- What it does: covers each steel handle of a cable cutter and gives the hand a hold.
- Two per tool, so 20,000 a year. The same piece should fit both handles.
- Datum: the grip's mouth, depth measured down the handle.
- Handle shank: a channel 14 mm thick and 116 mm long, 18 mm wide at the mouth and 16 mm at the end, tapering equally on both sides.
- The channel's open edges carry 0.8 mm barbs at depths of 60 and 100 mm. They face the other handle on one side of the tool and away from it on the other.
- With the handles shut, the bare shanks are 15 mm apart at the mouth and 13 mm at their ends; the grips must not touch.
- Squeeze: up to 350 N, sometimes with two hands, which must not slip toward the blades.
- Wet or gritty hands. Electrical insulation is not required.

A soft sleeve can hold itself on the barbs, so I mould it in TPE with a socket 0.2 mm a side tighter than the shank. The socket is 117 mm deep, 1 mm more than the shank, so the handle does not bottom.

The space between the shut handles limits the inner wall. It is about 3 mm at the mouth and 4 mm at the end, which leaves some 4.5 mm between the grips there. The body is 25 mm thick and 24 to 27.5 mm wide, with a waist for the fingers.

A guard flange near the mouth, 46 mm long and 37 mm wide, stops the hand from sliding toward the blades. It droops by 15°.

The socket and body are symmetrical about the mid-plane, so the grip can be turned over for the other handle and one mould serves both. The mould parts on that plane, with 1° of draft, and a core forms the socket.

The model, in FreeCAD:

```python
"""Grip."""

import FreeCAD as App
import Part
from FreeCAD import Vector
from math import cos, radians, sin, tan

CHANNEL_W = 14
SHANK_W, SHANK_L, SHANK_DRAFT = 18, 116, 0.5
GRIP_L, GRIP_T, GRIP_WALL, GRIP_DRAFT, GRIP_CORNERS = 129.5, 25, 3, 1, (2, 8)
GRIP_ROWS = [(0, 25.5), (8, 26.5), (15, 26.5), (22, 24.5), (30, 24), (42, 24), (54, 25), (66, 26), (78, 26.5), (90, 26), (102, 25.5), (116, 26.5), (GRIP_L, 27.5)]  # depth, width
COLLAR_STEPS, COLLAR_T = [(0, 27), (4, 28.5)], 30  # depth, width
GUARD_AT, GUARD_DROOP, GUARD_L, GUARD_W, GUARD_T, GUARD_R = Vector(1.5, -5, 0), 15, 46, 37, 6.5, 15
MOUTH = (22, 22, 4)  # width, thickness, depth
END_SCOOP, END_SCOOP_R, PIP_R = 2.5, 45, 1.2
SOCKET_L, SOCKET_BITE = SHANK_L + 1, 0.2


def grip_section(depth, width):
    """Half the grip's outline at a depth, its sides leaning in and its top corners rounded."""
    lean = radians(GRIP_DRAFT)
    top = GRIP_T / 2
    inset = top * tan(lean)
    # from each sharp corner to the ends of its arc
    near, far = [r * tan((radians(90) - lean) / 2) for r in GRIP_CORNERS]
    near_r, far_r = GRIP_CORNERS
    middle = (radians(90) + lean) / 2

    start = Vector(0, -depth, 0)
    corner = Vector(width, -depth, 0)
    far_arc = [
        Vector(width - inset + far * sin(lean), -depth, top - far * cos(lean)),
        Vector(width - inset - far + far_r * cos(middle), -depth, top - far_r + far_r * sin(middle)),
        Vector(width - inset - far, -depth, top),
    ]
    near_arc = [
        Vector(inset + near, -depth, top),
        Vector(inset + near - near_r * cos(middle), -depth, top - near_r + near_r * sin(middle)),
        Vector(inset - near * sin(lean), -depth, top - near * cos(lean)),
    ]
    return Part.Wire([
        Part.makeLine(start, corner),
        Part.makeLine(corner, far_arc[0]),
        Part.Arc(*far_arc).toShape(),
        Part.makeLine(far_arc[2], near_arc[0]),
        Part.Arc(*near_arc).toShape(),
        Part.makeLine(near_arc[2], start),
    ])


def shank_width(depth):
    """From the channel's web to its open edges, at a depth in the grip."""
    return SHANK_W - 2 * depth * tan(radians(SHANK_DRAFT))


def at_guard(part):
    """Tilt a part by the guard's droop and move it to the guard's place."""
    return part.rotated(Vector(0, 0, 0), Vector(0, 0, 1), -GUARD_DROOP).translated(GUARD_AT)


def round_top(part, far, near):
    """Round the top edges at the far and near ends of a part, each to its own radius."""
    edge = max(part.Edges, key=lambda e: e.CenterOfMass.z + e.CenterOfMass.x)
    part = part.makeFillet(far, [edge])
    edge = max(part.Edges, key=lambda e: e.CenterOfMass.z - e.CenterOfMass.x)
    return part.makeFillet(near, [edge])


def grip_outside():
    """The inner face is x = 0 and the mouth y = 0; the mould parts at z = 0."""
    lean = tan(radians(GRIP_DRAFT))

    inset = GUARD_W / 2 * lean
    guard = Part.makeWedge(
        0, 0, -GUARD_T / 2, inset - GUARD_T / 2, inset,
        GUARD_L, GUARD_W / 2, GUARD_T / 2, GUARD_T / 2 - inset, GUARD_L - inset,
    ).rotated(Vector(0, 0, 0), Vector(1, 0, 0), 90)
    guard = round_top(guard, GUARD_R, 3.5)
    rims = [e for e in guard.Edges if abs(e.CenterOfMass.y) > 1 and e.CenterOfMass.z > 0.01]
    guard = at_guard(guard.makeFillet(2.5, rims))

    steps = []
    for depth, width in COLLAR_STEPS:
        outline = [(1, 0), (width, 0), (width - COLLAR_T / 2 * lean, COLLAR_T / 2), (1, COLLAR_T / 2), (1, 0)]
        face = Part.Face(Part.makePolygon([Vector(x, -depth, z) for x, z in outline]))
        step = round_top(face.extrude(Vector(0, -GUARD_L, 0)), 2, 3)
        rim = [e for e in step.Edges if e.CenterOfMass.y > -depth - 0.01 and e.CenterOfMass.z > 0.01]
        steps.append(step.makeFillet(1, rim))
    above_guard = Part.makeBox(4 * GUARD_L, 2 * GUARD_L, 2 * GUARD_L, Vector(-2 * GUARD_L, 0, -GUARD_L))
    collar = steps[0].fuse(steps[1]).common(at_guard(above_guard))

    scoop = Part.makeCone(
        END_SCOOP_R,
        END_SCOOP_R + GRIP_T * lean,
        GRIP_T,
        Vector(GRIP_ROWS[-1][1] / 2, END_SCOOP - GRIP_L - END_SCOOP_R, 0),
    )
    pip = Part.makeSphere(
        PIP_R, Vector(COLLAR_STEPS[1][1] - PIP_R / 2, -COLLAR_STEPS[1][0] - 2 * PIP_R, 0)
    )

    sections = [grip_section(depth, width) for depth, width in GRIP_ROWS]
    grip = Part.makeLoft(sections, True, False, False, 8).cut(scoop)
    end = next(f for f in grip.Faces if isinstance(f.Surface, Part.Cone))
    grip = grip.makeFillet(1.5, [e for e in end.Edges if e.CenterOfMass.z > 0.01])

    half = grip.fuse(guard).fuse(collar)
    return half.fuse(half.mirror(Vector(0, 0, 0), Vector(0, 0, 1))).fuse(pip)


def rounded_rect(x, depth, width, thickness, radius):
    """A rectangle with round corners, centred on x at a depth in the grip."""
    across, up = width / 2 - radius, thickness / 2 - radius
    arcs = [
        [
            Vector(x + cx + radius * cos(radians(a)), -depth, cz + radius * sin(radians(a)))
            for a in (turn, turn + 45, turn + 90)
        ]
        for turn, cx, cz in [(0, across, up), (90, -across, up), (180, -across, -up), (270, across, -up)]
    ]
    edges = []
    for arc, following in zip(arcs, arcs[1:] + arcs[:1]):
        edges += [Part.Arc(*arc).toShape(), Part.makeLine(arc[2], following[0])]
    return Part.Wire(edges)


def grip_socket():
    """The room for the handle, tight on it all round; the barbs bite into the soft wall."""
    start, end = [
        rounded_rect(
            GRIP_WALL + SHANK_W / 2,
            depth,
            shank_width(depth) - 2 * SOCKET_BITE,
            CHANNEL_W - 2 * SOCKET_BITE,
            0.5,
        )
        for depth in (0, SOCKET_L)
    ]
    room = Part.makeLoft([start, end], True, True)

    width, thickness, mouth_depth = MOUTH
    x = GRIP_WALL - 0.3 + width / 2
    inset = mouth_depth * tan(radians(GRIP_DRAFT))
    mouth = Part.makeLoft(
        [
            rounded_rect(x, 0, width, thickness, 1.5),
            rounded_rect(x, mouth_depth, width - 2 * inset, thickness - 2 * inset, 1.5 - inset),
        ],
        True,
        True,
    )
    return room.fuse(mouth)


result = grip_outside().cut(grip_socket()).removeSplitter()
Part.show(result)
```
